The flight controller of our spray drone needs something to sit on, above the power board. Four M3 standoffs rise 20 mm from the board on a 108 x 62 mm rectangle; take its centre as datum. The controller is 72 x 46 mm, weighs 90 g and sits in the middle on a 60 x 40 mm adhesive foam pad.

The board below carries 44 V and over 100 A, so it gets warm and must never be shorted by a part that comes loose. The part goes in from above through a round opening 157 mm across, and service people will take it out the same way. 300 a year.

A flat plate is enough for 90 g on four supports. It sits over a live 44 V board, so I choose an insulator: 2 mm phenolic laminate, drilled and routed from sheet. At 300 a year that needs no tool.

The plate is 120 x 74 mm. Its four 3.4 mm holes lie 6 mm from the edges, and the corners have a 6 mm radius about the same centres. Across the rounded corners it measures about 137 mm, so it drops flat through the 157 mm opening.

Two slots, 40 x 12 mm, let warm air rise from the board. They start 37 mm from the centre; the controller ends at 36 mm, so it doesn't cover them, and the foam pad keeps its full area.

The plate can't short the board, but its four steel M3 screws can: one that works loose could drop through a slot or past the plate's edge. They are therefore set in the brass standoffs with medium threadlocker, fresh each time the plate has been out.

CAD program (CadQuery, mm):

```python
"""Controller tray."""

import cadquery as cq

CLEAR = {3: 3.4, 4: 4.5, 6: 6.4}
BOARD_GRID = (108, 62)
TRAY = (120, 74, 2)


def corners(x, y):
    return [(sx * x / 2, sy * y / 2) for sx in (1, -1) for sy in (1, -1)]


tray = (
    cq.Workplane("XY")
    .box(*TRAY, centered=(True, True, False))
    .edges("|Z")
    .fillet(6)
    .faces(">Z")
    .workplane()
    .rarray(86, 1, 2, 1)
    .slot2D(40, 12, 90)  # air for the board below
    .cutThruAll()
    .faces(">Z")
    .workplane()
    .pushPoints(corners(*BOARD_GRID))
    .hole(CLEAR[3])
)

result = tray
```
